- Upper surface of a survey drone's right wing, at 80 to 90 km/h; 200 a year.
- Datum: the root's leading edge; distances run outward and aft.
- Shape: 1,129 mm long; chord 306 at the root and 195 at 884, then the leading edge curves back into the tip. Upper surface 35 mm above the chord line at the root.
- Meets the lower skin at the leading edge, trailing edge and tip.
- Ribs at 1.5, 139, 264, 441, 569, 779 and 981, bonded under it through a 1 mm elastic bead. They slide on the wing's carbon spars, which are fast to the boom.
- A lift boom, 28 mm across, crosses the wing at 307 and stands proud near both edges. The skin is fast to it.
- Aileron opening in the trailing edge: 446 to 976 out, 66 deep at its inner end and 48 at its outer. The aileron hangs on a hinge tape, glued 8 mm wide under the skin along the opening's front edge.
- Lift on the whole wing: 250 N. Sheet foam, 3 mm, can be bonded inside.
- Sun to 60 °C, rain. Low mass and little handwork.

A laminated skin would be lighter, but it means a hand lay-up for every wing. Polycarbonate sheet, vacuum-formed over a buck, takes this double curve in one pull and survives knocks.

The wall is 0.4 mm. Over about 0.24 m² that weighs some 0.12 kg. So thin a sheet would buckle between ribs up to 210 mm apart, so it relies on the 3 mm foam for stiffness and gives only the surface and the shear.

The boom gets its own blister in the same forming, round on top and with flanks drafted by 4° so that the skin leaves the buck. From there to the tip the sheet grows 822 x 65e-6 x 40 K = 2.1 mm in the sun, and the carbon spars hardly grow. The 1 mm elastic beads can't take that up: at the last rib it is still 674 x 65e-6 x 40 K = 1.8 mm. The ribs allow it, as they slide on the spars and go with the skin, so they must not be glued to the spars.

The aileron's opening is routed after forming, with 1.6 mm corners left by a 3 mm cutter. Paint finishes the outside.

The model, in build123d:

```python
"""Right wing upper skin, built as the left one and mirrored at the end.
x is 0 at the aircraft's middle, so the root lies at x = -121 and the tip at -1250; y runs aft from the root's leading edge, z up from the chord line."""

from bisect import bisect
from functools import cache
from math import asin, atan2, cos, degrees, hypot, pi, radians, sin, sqrt, tan, tanh
from build123d import *

WING_WALL = 0.4
BOND = 0.12  # glue line
SEAM = 0.08  # each half shell ends this far from its parting plane
ROUTER_R = 1.6  # left by a 3 mm cutter
HALF_SPAN = 1250
ROOT_X = 121
WING_Y, WING_Z = 397, 283
INCIDENCE = 1.6
WING_THINNING = 0.18  # the section is this much thinner at the tip
WING_EDGE = [(ROOT_X, 0), (330, 21), (520, 43), (710, 70), (860, 98), (1005, 136), (1135, 185), (1196, 220), (1230, 259), (HALF_SPAN, 320)]
WING_TRAIL = (306, 338)
WING_SECTION = [(0, 0, 0), (0.005, 0.016, 0.011), (0.02, 0.034, 0.019), (0.05, 0.056, 0.025), (0.1, 0.080, 0.029), (0.2, 0.105, 0.030), (0.3, 0.114, 0.029),
                (0.4, 0.113, 0.027), (0.5, 0.104, 0.024), (0.6, 0.089, 0.020), (0.7, 0.069, 0.015), (0.8, 0.046, 0.010), (0.9, 0.023, 0.005), (1, 0, 0)]
AILERON = ((567, 66), (1097, 48))  # span station and chord at each end
AILERON_TRAVEL = 20
AILERON_DROOP = (4, 0)  # left, right
AILERON_SERVO = (186, 82)  # along the hinge to the rod, and ahead of the hinge to the servo's shaft
AILERON_HORN = 32
BOOM_X, BOOM_Z = 428, 282
BOOM_Y = (425, 716)
BOOM_D = 28
BLISTER_Y = (BOOM_Y[0] - WING_Y + 0.5, BOOM_Y[1] - WING_Y - 0.6)  # the fairing over the boom, in the wing's frame
ROTOR_CANT = 7
COUPLING = 15  # from the boom tube's end
STUB_Z = -27
STUB_HOLE = 7
SURFACE_GAP = 1.2
AILERON_WALL = 0.5
TAPE = (16, 0.12)
HORN_T, HORN_ROOT, HORN_EYE = 2, 13, 3.5
SERVO_ARM, SERVO_ARM_T = 18, 3
SERVO_LUGS, SERVO_LUG_T = [(-12, -10.5), (-12, 24.5)], 1.6
SERVO_LID = ((-36, 7), (-18, 32), 1)
SERVO_LEDGE = 4
SERVO_BOSS = 4.7
BALL_LENGTH = 6


def curve(xs, ys):
    """The natural cubic spline through the points, as a function."""
    h = [b - a for a, b in zip(xs, xs[1:])]
    rate = [(b - a) / d for a, b, d in zip(ys, ys[1:], h)]
    lean, load = [0], [0]
    for i in range(1, len(h)):
        pivot = 2 * (h[i - 1] + h[i]) - h[i - 1] * lean[-1]
        load.append((6 * (rate[i] - rate[i - 1]) - h[i - 1] * load[-1]) / pivot)
        lean.append(h[i] / pivot)
    bend = [0]
    for a, b in zip(lean[::-1], load[::-1]):
        bend.insert(0, b - a * bend[0])

    def at(x):
        i = min(max(bisect(xs, x) - 1, 0), len(h) - 1)
        t = x - xs[i]
        return ys[i] + t * (rate[i] - h[i] * (2 * bend[i] + bend[i + 1]) / 6) + t * t * bend[i] / 2 + t ** 3 * (bend[i + 1] - bend[i]) / (6 * h[i])
    return at


def solve(f, low, high):
    """Where f passes zero between low and high."""
    rising = f(low) < 0
    for _ in range(36):
        middle = (low + high) / 2
        low, high = (middle, high) if (f(middle) < 0) == rising else (low, middle)
    return low


def steps(start, end, count):
    return [start + (end - start) * k / count for k in range(count + 1)]


def spline(points, closed=False):
    return Edge.make_spline(points, periodic=closed, parameters=list(range(len(points) + closed)))


def lines(*points):
    return [Edge.make_line(a, b) for a, b in zip(points, points[1:])]


def block(x, y, z):
    """A box from its three ranges."""
    return Solid.make_box(x[1] - x[0], y[1] - y[0], z[1] - z[0], Plane((x[0], y[0], z[0])))


def at(origin, z=(0, 0, 1), x=None):
    """A place from its origin, its z axis and its x axis."""
    return Plane(origin, x_dir=x or ((1, 0, 0) if abs(Vector(z).normalized().X) < 0.9 else (0, 1, 0)), z_dir=z).location


def opposite(place, symmetric="x"):
    """The same place on the right side, for a piece that is symmetric (or mirrored) along that axis of its own."""
    plane = Plane(place)
    origin, x, z = (Vector(-v.X, v.Y, v.Z) for v in (plane.origin, plane.x_dir, plane.z_dir))
    return Plane(origin, x_dir=-x if symmetric == "x" else x, z_dir=-z if symmetric == "z" else z).location


def pair(*places, symmetric="x"):
    """These places on the left, then on the right."""
    return [*places, *(opposite(place, symmetric) for place in places)]


def spot(place, *point):
    return (place * Pos(*point)).position


def way(place, *direction):
    return spot(place, *direction) - place.position


class Panel:
    """A flying surface with its control surface; side 1 is the upper skin and -1 the lower."""

    def __init__(self, place, wall, flap_wall, edge, trail, section, thinning, flap, travel, droop, servo, horn):
        self.place, self.wall, self.root, self.tip, self.trail = place, wall, edge[0][0], edge[-1][0], trail
        self.edge = curve([self.sweep(x) for x, _ in edge], [y for _, y in edge])
        self.heights = {side: curve([sqrt(r[0]) for r in section], [r[i] for r in section]) for side, i in ((1, 1), (-1, 2))}
        self.thinning, self.flap, self.flap_wall, self.travel, self.droop, self.servo, self.horn = thinning, flap, flap_wall, travel, droop, servo, horn
        ends = [Vector(x, self.te(x) - chord, self.inside(x, self.te(x) - chord, 1) - BOND) for x, chord in flap]
        middle = (ends[0] + ends[1]) / 2
        aft = Vector(0, 30, self.inside(middle.X, middle.Y + 30, 1) - self.inside(middle.X, middle.Y, 1))
        self.hinge = at(ends[0], (ends[1] - ends[0]).cross(aft), ends[1] - ends[0])  # x along the hinge, z square to the upper skin
        self.hinge_length = (ends[1] - ends[0]).length

    def sweep(self, x):
        return asin(min((x - self.root) / (self.tip - self.root), 1) * 0.999)

    def le(self, x):
        return self.edge(self.sweep(x))

    def te(self, x):
        return self.trail[0] + (self.trail[1] - self.trail[0]) * (x - self.root) / (self.tip - self.root)

    def point(self, x, u, side, outer):
        """The point at share u of the chord on the outside or the inside of a skin."""
        sweep = self.le(x) - self.le(x - 1)
        slant = hypot(1, sweep) - sweep * (x - self.root) / (self.tip - self.root)
        le, te = (self.le(x), self.te(x)) if outer else (self.le(x) + 0.8 * self.wall * slant, self.te(x) - self.wall)  # the sheet thins round the nose
        thin = 0.15 + 0.85 * tanh((self.sweep(self.tip) - self.sweep(x)) * sqrt((self.tip - self.root) / 12))  # the tip rounds off
        thin *= 1 - self.thinning * (x - self.root) / (self.tip - self.root)
        nose = tanh(sqrt(u) / 0.12)
        skin = (self.wall + 0.1) * nose ** 2 if outer else 0.4 * nose - 0.3
        return Vector(x, le + u * (te - le), side * (SEAM + (self.te(x) - self.le(x)) * thin * self.heights[side](sqrt(u)) + skin))

    def inside(self, x, y, side):
        le, te = (self.point(x, u, side, False).Y for u in (0, 1))
        return self.point(x, min(max((y - le) / (te - le), 0), 1), side, False).Z

    def loft(self, side, outer):
        """A skin's outer body, or the room inside it, which runs on past the root and the parting."""
        wires = []
        for share in steps(1, 0, 24):
            out = cos(pi / 2 * (0.03 + share * (0.42 + 0.55 * share))) / cos(pi / 2 * 0.03)  # closer together toward the tip
            station = self.root + (self.tip - self.root) * out - (0 if outer else 4 * (1 - out))
            x = station - (0 if outer else 0.6 * self.wall * out)
            points = [Vector(x, p.Y, p.Z) for p in (self.point(station, 1 - cos(a), side, outer) for a in steps(0, pi / 2, 16))]
            if outer:
                foot = [Vector(x, points[-1].Y, points[0].Z)]
            else:
                foot = [Vector(x, points[k].Y + lean, -3 * side) for k, lean in ((-1, 0.4), (0, -0.4))]
            wires.append(Wire([spline(points), *lines(points[-1], *foot, points[0])]))
        return Solid.make_loft(wires)


WING = Panel(Pos(0, WING_Y, WING_Z) * Rot(-INCIDENCE, 0, 0), WING_WALL, AILERON_WALL, WING_EDGE, WING_TRAIL, WING_SECTION, WING_THINNING, AILERON, AILERON_TRAVEL, AILERON_DROOP, AILERON_SERVO, AILERON_HORN)


def boom_blister(side, radius, past=3):
    """The fairing over the boom tube, in the wing's frame: round on top, with drafted flanks."""
    lean = radians(4)
    edge = Vector(radius * cos(lean), 0, side * radius * sin(lean))
    foot = edge + Vector(16 * tan(lean), 0, -side * 16)
    other = [Vector(-p.X, 0, p.Z) for p in (foot, edge)]
    section = Face(Wire([Edge.make_three_point_arc(other[1], (0, 0, side * radius), edge), *lines(edge, foot, *other)]))
    solid = Solid.extrude(section, (0, BOOM_Y[1] - BOOM_Y[0] + 2 * past, 0))
    return solid.moved(WING.place.inverse() * Pos(BOOM_X, BOOM_Y[0] - past, BOOM_Z))


def half_space(side, start):
    return block((-2000, 2000), (-500, 2000), sorted((side * start, side * 200)))


@cache
def panel_room(panel, side):
    """The inside of a skin, running past every rim."""
    with BuildPart() as room:
        add(panel.loft(side, False))
        if panel is WING:
            add(boom_blister(side, BOOM_D / 2 + BOND) & half_space(side, -2.5))
    return room.part


@cache
def panel_skin(panel, side):
    with BuildPart() as skin:
        add(panel.loft(side, True))
        if panel is WING:
            add(boom_blister(side, BOOM_D / 2 + BOND + WING_WALL) & block((0, HALF_SPAN), BLISTER_Y, sorted((side * SEAM, side * 50))))
        add(panel_room(panel, side), mode=Mode.SUBTRACT)
    return skin.part


def mean(span):
    return (span[0] + span[1]) / 2


def extent(span):
    return abs(span[1] - span[0])


def each(places, *inner):
    """Every inner place in each of the outer places."""
    return [place * local for place in places for local in inner]


def both(panel, *inner, symmetric="x"):
    """Places in the left panel, then in the right."""
    return pair(*each([panel.place], *inner), symmetric=symmetric)


ARMS = [at((side * BOOM_X, y + end * COUPLING, BOOM_Z), (0, end, 0), (-end * cos(radians(ROTOR_CANT)), 0, end * side * sin(radians(ROTOR_CANT))))
        for side in (1, -1) for y, end in zip(BOOM_Y, (-1, 1))]


class Linkage:
    """A control surface with its servo, as on the left panel. Angles are about the hinge's x axis; positive lifts the trailing edge."""

    def __init__(self, panel):
        self.panel, hinge = panel, panel.hinge
        along, ahead = panel.servo
        span = way(hinge, 1, 0, 0)
        self.line = at((hinge.position.X, hinge.position.Y, 0), (0, 0, 1), (span.X, span.Y, 0))  # the hinge in plan
        self.tilt = degrees(asin(-way(hinge, 0, 1, 0).Z))
        self.lean = self.tilt + panel.travel + 2  # of the surface's nose
        self.upright = hinge * Pos(along, 0, 0) * Rot(self.tilt, 0, 0)
        # The servo's frame lies on the lower skin.
        (x0, x1), (y0, y1), _ = SERVO_LID
        xs, ys, lugs = (x0 - SERVO_LEDGE, x1 + SERVO_LEDGE), (y0 - SERVO_LEDGE, y1 + SERVO_LEDGE), Pos(SERVO_LUGS[0][0], 0, 0)
        level = self.upright * Pos(0, -ahead, 0)
        front, back = (self.skin(level, mean(xs), y) for y in ys)
        level *= Pos(0, 0, front) * Rot(degrees(atan2(back - front, extent(ys))), 0, 0)
        inner, outer = (mean([self.skin(level, x, y) for y in ys]) for x in xs)
        roll = lugs * Rot(0, degrees(atan2(inner - outer, extent(xs))), 0) * lugs.inverse()
        level *= Pos(0, 0, max(self.skin(level * roll, x, y) for x in xs for y in ys))
        self.seat, self.servo = level * roll, level * Pos(0, 0, SERVO_BOSS + SERVO_LUG_T / 2)
        self.shaft = (self.upright.inverse() * self.servo).position
        self.rod = (self.eye(0) - self.shaft - Vector(0, 0, -SERVO_ARM)).length

    def skin(self, place, x, y):
        """How high the lower skin's inside lies in that frame."""
        z = 0
        for _ in range(3):
            p = spot(place, x, y, z)
            z += self.panel.inside(p.X, p.Y, -1) - p.Z
        return z

    def eye(self, angle):
        return Vector(0, 0, -self.panel.horn).rotate(Axis.X, angle)

    def ball(self, turn):
        return self.shaft + Vector(0, 0, -SERVO_ARM).rotate(Axis.X, turn)

    def turn(self, angle):
        """The servo's angle for that angle of the surface."""
        return solve(lambda t: (self.eye(angle) - self.ball(t)).length - self.rod, -75, 75)

    def places(self, side):
        """The surface, its horn, the servo's arm and the rod, at the droop of that side."""
        angle = -self.panel.droop[side]
        turn = self.turn(angle)
        run = self.eye(angle) - self.ball(turn)
        surface = self.panel.hinge * Rot(angle, 0, 0)
        rod = self.upright * Pos(self.ball(turn)) * Rot(degrees(atan2(run.Z, run.Y)), 0, 0) * Pos((SERVO_ARM_T + BALL_LENGTH) / 2, 0, 0)
        local = dict(tape=self.panel.hinge * Pos(self.panel.hinge_length / 2, 0, 0), surface=surface, horn=surface * Pos(self.panel.servo[0] + (SERVO_ARM_T - HORN_T) / 2, 0, 0), seat=self.seat, servo=self.servo,
                     arm=self.upright * Pos(self.shaft) * Rot(turn, 0, 0), rod=rod)
        return {name: both(self.panel, place)[side] for name, place in local.items()}


AILERON_LINK = Linkage(WING)


def surface_corners(panel, inset):
    """A control surface in plan, in the panel's frame: its two ends on the hinge, then on the trailing edge."""
    start, span = panel.hinge.position, way(panel.hinge, 1, 0, 0)
    ends = (panel.flap[0][0] + inset, panel.flap[1][0] - inset)
    return [start + span * ((x - start.X) / span.X) for x in ends] + [Vector(x, panel.te(x), SEAM + panel.wall) for x in ends[::-1]]


def surface_cut(panel):
    """What is routed out of both skins for the control surface."""
    corners = [(p.X, p.Y + shift) for p, shift in zip(surface_corners(panel, 0), (-0.3, -0.3, 8, 8))]
    with BuildSketch(mode=Mode.PRIVATE) as cut:
        Polygon(*corners, align=None)
        fillet(cut.vertices(), ROUTER_R)
    return cut.sketch


def lid_opening(link, grow=0.5):
    """The servo's opening in plan."""
    xs, ys, _ = SERVO_LID
    middle, span = spot(link.seat, mean(xs), mean(ys), 0), way(link.seat, 1, 0, 0)
    with BuildSketch(mode=Mode.PRIVATE) as opening:
        with Locations((middle.X, middle.Y)):
            RectangleRounded(extent(xs) + 2 * grow, extent(ys) + 2 * grow, 3.5, rotation=degrees(atan2(span.Y, span.X)))
    return opening.sketch


STUB_SEAT = Pos(0, -BOOM_D / 2, STUB_Z) * Rot(90, 0, 0)  # in an arm's frame


def stub_holes():
    """Round the heads of the stubs' screws, in plan."""
    with BuildSketch(mode=Mode.PRIVATE) as holes:
        with Locations(*[(p.X, p.Y) for arm in ARMS[:2] for p in [spot(WING.place.inverse() * arm * STUB_SEAT, 0, 0, WING_WALL)]]):
            Circle(STUB_HOLE / 2)
    return holes.sketch


@cache
def skin(link, side):
    cuts = [surface_cut(link.panel)] + [lid_opening(link)] * (side < 0) + [stub_holes()] * (side < 0 and link.panel is WING)
    with BuildPart() as shell:
        add(panel_skin(link.panel, side))
        for cut in cuts:
            extrude(cut, amount=60, both=True, mode=Mode.SUBTRACT)
    return shell.part


def surface_planes(link):
    """The faces of a surface's shell, with their normals outward: nose, underside and both ends."""
    panel, into = link.panel, link.panel.hinge.inverse()
    corners = surface_corners(panel, SURFACE_GAP)
    middle = (corners[0] + corners[1]) / 2
    deepest = spot(into, middle.X, middle.Y, panel.inside(middle.X, middle.Y, -1) - panel.wall)
    outer, inner = (Vector(p.X, p.Y, -TAPE[1]) for p in (spot(into, *corner) for corner in corners[2:]))
    planes = [Plane((0, 1, -TAPE[1]), z_dir=(0, -cos(radians(link.lean)), -sin(radians(link.lean)))), Plane(inner, z_dir=(outer - inner).cross(deepest - inner))]
    return planes + [Plane(spot(into, *corner), z_dir=way(into, end, 0, -tan(radians(4)))) for corner, end in zip(corners, (-1, 1))]


def underside(link, y):
    """How deep the surface's underside lies at its horn."""
    plane = surface_planes(link)[1]
    return plane.origin.Z - ((link.panel.servo[0] - plane.origin.X) * plane.z_dir.X + (y - plane.origin.Y) * plane.z_dir.Y) / plane.z_dir.Z


def horn_root(link):
    """The horn starts behind the shell's rounded nose."""
    start = round(solve(lambda y: y - 1 + underside(link, y) * tan(radians(link.lean)), 0, 40)) + 4
    return start, start + HORN_ROOT


def horn(link):
    start, end = horn_root(link)
    eye = link.eye(link.tilt)
    with BuildPart() as lever:
        with BuildSketch(Plane.YZ):
            foot = [(y, underside(link, y) - 0.3) for y in (start, end)]
            Polygon((start, 0), foot[0], *[(eye.Y + HORN_EYE * cos(radians(a)), eye.Z + HORN_EYE * sin(radians(a))) for a in (150, -40)], foot[1], (end, 0), align=None)
            with Locations((eye.Y, eye.Z)):
                Circle(HORN_EYE)
                Circle(2 / 2, mode=Mode.SUBTRACT)  # M2
        extrude(amount=HORN_T / 2, both=True)
    return lever.part


part = skin(AILERON_LINK, 1)

with BuildPart() as other:
    add(part)
    mirror(about=Plane.YZ, mode=Mode.REPLACE)

result = other.part
```
